A sliding hook runs on two linear guides, one on each side of a gripper's frame. The hook is welded, so its width varies a little from one to the next. Forcing it to fit would strain the guides' ball blocks. This part fills the gap between the frame's rail and the hanger that carries the blocks.

Datum: mid-height of the rail's flat inner side, at the first screw.
- Two M8 screws pass from rail to hanger, 115 mm apart at mid-height.
- Rail and hanger overlap from 18 mm before the first screw to 16 mm past the second, and from 30 mm below mid-height to 28 mm above.
- The gap is measured on each gripper; about 2 mm is planned for.
- The hanger must stay parallel to the rail when the screws are tight.
- 600 a year.

The hanger must not tilt, so I fill the whole overlap, 149 × 58 mm, with one flat plate. Loose washers under two screws in a line would leave the hanger free to rock about that line.

The planned thickness is 2 mm. That leaves something to take off if the hook comes out wide, and it can be thicker if the hook is narrow. It is laser cut from 3 mm steel sheet, and both faces are ground to the gap measured on that gripper. Grinding both faces gives the parallel sides on which the guides depend.

Steel doesn't settle under the screws as a soft packing would, so the gap stays as set. The two holes are 9 mm, clear of the M8 screws: the shim only sets a distance and need not locate anything. It slides in from above once the hook is in place.

The part in CadQuery (millimetres):

```python
"""Guide shim. X runs from the first screw toward the second, and Y runs up. The brief's datum lies at X -515, Y -200; either face may lie on the rail."""

import cadquery as cq

CLEAR = {3: 3.4, 4: 4.5, 5: 5.5, 6: 6.6, 8: 9, 10: 11, 12: 13.5, 16: 17.5, 20: 22}

RAIL_TOP = -170
RAIL_H = 60
RAIL_Z = RAIL_TOP - RAIL_H / 2
HANGER_SCREWS = [(x, RAIL_Z) for x in (-515, -400)]
GUIDE_SHIM_T = 2

result = (
    cq.Workplane("XY")
    .box(-384 - -533, RAIL_H - 2, GUIDE_SHIM_T, centered=False)
    .translate((-533, RAIL_TOP - RAIL_H, 0))
    .edges("|Z")
    .fillet(6)
    .faces(">Z")
    .workplane(origin=(0, 0, 0))
    .pushPoints(HANGER_SCREWS)
    .hole(CLEAR[8])
)
```
